Hold a small upright motor down in its pocket and carry the power switch above it. Motor axis at x = y = 0, front at -y, heights from the desk.

- Motor: 20.1 across, 15.1 over flats that face front and back, rear end at 55.3. A 6.1 mm bearing boss reaches 56.8. Terminals at x ±6.6 reach 58.3; their leads, already fitted, run to the back.
- Two foam strips, 2 thick, lie on its end at y ±5 and want 0.5 of squeeze.
- Posts at x ±15.4 end at 40, with pilots for 2 mm screws.
- Switch: base 12 x 18 x 1.2, underside at 58.1, 1.8 mm holes at y ±7.
- A lithium cell lies in front; keep behind y -9.25.

An anvil must reach the shaft's rear end from above. The switch may be hit with 50 N. Build rate: 50,000 a year.

Because the leads are already on the motor, the cap has to drop over them. Its back is therefore open from foot to roof, which also lets the motor cool. The front stays closed as a shield for the cell; at y -9.05 it keeps within its limit.

It is an ABS moulding with 1.2 mm walls, 0.3 clear of the motor's outline at the foot and, through the draft, 0.1 at the roof. The roof's underside is at 56.8, which leaves 1.5 mm for the 2 mm foam and gives the squeeze asked. The roof is 1.3 mm thick and takes a blow on the switch by itself, since the soft foam gives only a few newtons. Of the 50 N, each long edge of the switch's base sets down 25 N, 4.15 mm from a side wall. That bends the roof with 104 N mm where the anvil's hole leaves 11 mm of its width: about 33 MPa, against some 40 at which ABS yields. The closed front, left out of this sum, carries a share too. Slots of 2.2 x 4 mm clear the terminals, and a 6.3 mm hole leaves room over the bearing boss and lets the anvil in.

Two ears, 6 mm wide, take the screws. Two 1.6 mm pegs pass through the switch's base and are heat formed into 2.8 mm heads, so the switch needs no screws of its own.

The model, in OpenSCAD:

```openscad
// Motor cap.

$fn = 96;
eps = 0.01;

WALL = 1.2;  // the cap's side wall
DRAFT = 0.7;
LEAD_IN = 0.3;
CLEAR_D = 2.3;
DECK_Z = 30.3;
CAP_POST_X = 15.4;
CAP_Z = 40;
MOTOR_D = 20.1;
MOTOR_FLATS = 15.1;
MOTOR_L = 25;
MOTOR_BOSS_D = 6.1;
MOTOR_TAB_X = 6.6;
MOTOR_TOP_Z = DECK_Z + MOTOR_L;
MOTOR_PAD = [11, 3.2, 2];  // a strip each side of the rear bearing
MOTOR_PAD_SQUEEZE = 0.5;
CAP_ROOF_Z = MOTOR_TOP_Z + MOTOR_PAD[2] - MOTOR_PAD_SQUEEZE;
CAP_TOP_Z = CAP_ROOF_Z + 1.3;
CAP_EAR_T = 1.3;
CAP_EAR_W = 6;
CAP_ROOM = 0.3;
CAP_OPEN_Y = 4.5;
TAB_HOLE = [2.2, 4];
SWITCH_BASE = 1.2;
SWITCH_PEG_Y = 7;
SWITCH_PEG_D = 1.6;
SWITCH_PEG_HEAD = [2.8, 0.6];

height = CAP_TOP_Z - CAP_Z;

function lean(height, angle = DRAFT) = height * tan(angle);

// A drafted section, 2 * half across at z = 0, with its top corners rounded.
module drafted(half, h, angle, fillet, below) {
    intersection() {
        offset(r = fillet) offset(delta = -fillet)
            polygon([
                [-half - lean(1, angle), -1],
                [half + lean(1, angle), -1],
                [half - lean(h, angle), h],
                [-half + lean(h, angle), h]
            ]);
        translate([-2 * MOTOR_D, -below])
            square([4 * MOTOR_D, h + below + 1]);
    }
}

// The motor's shape, grown all round and drafted.
module can(grow, h, angle = DRAFT, fillet = 0, below = 0) {
    intersection() {
        rotate_extrude()
            intersection() {
                drafted(MOTOR_D / 2 + grow, h, angle, fillet, below);
                translate([0, -1]) square([2 * MOTOR_D, h + 2]);
            }
        rotate([90, 0, 90])
            linear_extrude(2 * MOTOR_D, center = true)
                drafted(MOTOR_FLATS / 2 + grow, h, angle, fillet, below);
    }
}

module ears() {
    hull()
        for (x = [-CAP_POST_X, CAP_POST_X])
            translate([x, 0, 0])
                cylinder(h = CAP_EAR_T, r1 = CAP_EAR_W / 2, r2 = CAP_EAR_W / 2 - lean(CAP_EAR_T, 2));
}

// The cap's back is open from its foot to its roof: it drops over a motor whose leads are already on, and the motor cools there.
// Its closed front shields the cell.
module cap_opening() {
    roof = CAP_ROOF_Z - CAP_Z;
    foot_y = CAP_OPEN_Y - lean(roof + 1, 1.5);
    rotate([90, 0, 90])
        linear_extrude(2 * MOTOR_D, center = true)
            offset(r = 0.8) offset(delta = -0.8)
                polygon([[foot_y, -1], [MOTOR_D, -1], [MOTOR_D, roof], [CAP_OPEN_Y, roof]]);
}

// Room for both terminals, and the way for the anvil that backs the shaft while the impeller is pressed on.
module cap_roof_holes() {
    roof_t = CAP_TOP_Z - CAP_ROOF_Z;
    corner_r = 0.6;
    for (side = [-1, 1])
        translate([side * MOTOR_TAB_X, 0, -eps])
            hull()
                for (x = [-1, 1], y = [-1, 1])
                    translate([x * (TAB_HOLE[0] / 2 - corner_r), y * (TAB_HOLE[1] / 2 - corner_r), 0])
                        cylinder(
                            h = roof_t + 2 * eps,
                            r1 = corner_r + lean(eps, 3),
                            r2 = corner_r - lean(roof_t + eps, 3)
                        );

    bore_r = (MOTOR_BOSS_D + 0.2) / 2;
    translate([0, 0, -eps]) {
        cylinder(h = roof_t + 2 * eps, r = bore_r);
        cylinder(h = LEAD_IN + eps, r1 = bore_r + LEAD_IN + eps, r2 = bore_r);
    }
}

// A drafted round post with a heat-staked head on its seat.
module switch_peg() {
    r = SWITCH_PEG_D / 2;
    root_r = r + lean(SWITCH_BASE);
    head_r = SWITCH_PEG_HEAD[0] / 2;
    head_h = SWITCH_PEG_HEAD[1];
    fillet = 0.6 * head_h;
    top = SWITCH_BASE + head_h;
    rotate_extrude()
        polygon(concat(
            [[0, -0.1], [root_r, -0.1], [root_r, 0], [r, SWITCH_BASE], [head_r, SWITCH_BASE]],
            [for (a = [0 : 5 : 90]) [head_r - fillet + fillet * cos(a), top - fillet + fillet * sin(a)]],
            [[0, top]]
        ));
}

difference() {
    translate([0, 0, CAP_Z]) {
        can(CAP_ROOM + WALL, height, fillet = 0.6);
        ears();
    }
    translate([0, 0, CAP_Z]) {
        can(CAP_ROOM, CAP_ROOF_Z - CAP_Z, below = eps);
        can(CAP_ROOM + LEAD_IN, 1, angle = 25, below = eps);
        cap_opening();
        for (x = [-CAP_POST_X, CAP_POST_X])
            translate([x, 0, -eps])
                cylinder(h = height, d = CLEAR_D);
    }
    translate([0, 0, CAP_ROOF_Z])
        cap_roof_holes();
}

for (y = [-SWITCH_PEG_Y, SWITCH_PEG_Y])
    translate([0, y, CAP_TOP_Z])
        switch_peg();
```
